A prosthetic thumb has a short plastic link with a hinge at each end. A pair of side plates inside it must carry the hinge forces, because the plastic can't.
- Hinge axes parallel, 24 mm apart.
- At each hinge a brass sleeve of 4.97 mm outside diameter passes through both plates and is bonded there.
- The pair's outer faces are 8.2 mm apart. A spring 5.98 mm wide must fit between the plates.
- Stay within 6.6 mm of each hinge axis, so that the link can turn in its fork.
- The plastic link is grooved to suit the plate.
- Load: up to 700 N along the link, shared by the pair, if the thumb jams.
- Sweat and damp; 400 plates a year.

The spring and the outer faces leave at most 1.1 mm for each plate. I take 1 mm sheet, which gives the spring about 0.1 mm on each side.

Half of 700 N on a 5 mm hole in 1 mm sheet presses with 350 / 5 = 70 MPa. 304 stainless carries that easily and stands the sweat.

The outline is a plain slot shape, 9 mm high and 33 long. Its round ends leave 2 mm of metal about each hole and stay 2.1 mm inside the turning limit. Both faces and both ends are alike, so a plate can't be fitted the wrong way round.

A laser cuts the flat blank without tooling. The two holes are reamed to 5 mm afterwards, because a cut edge is too rough for a bonded slip fit of 0.03 mm on the sleeve.

CAD program (build123d, mm):

```python
"""Thumb link plate."""

from build123d import *

PLATE_T, PLATE_H, PLATE_HOLE = 1, 9, 5
FIRST_LINKS = {"standard": (35, 7.9, 7.7), "long": (39, 7.9, 7.7), "short": (30, 7, 7.2), "thumb": (24, 7.9, 8.2)}
size = "thumb"

length = FIRST_LINKS[size][0]
with BuildPart() as plate:
    with BuildSketch():
        SlotCenterPoint((length / 2, 0), (0, 0), PLATE_H)
        with Locations((0, 0), (length, 0)):
            Circle(PLATE_HOLE / 2, mode=Mode.SUBTRACT)
    extrude(amount=PLATE_T)

result = plate.part
```
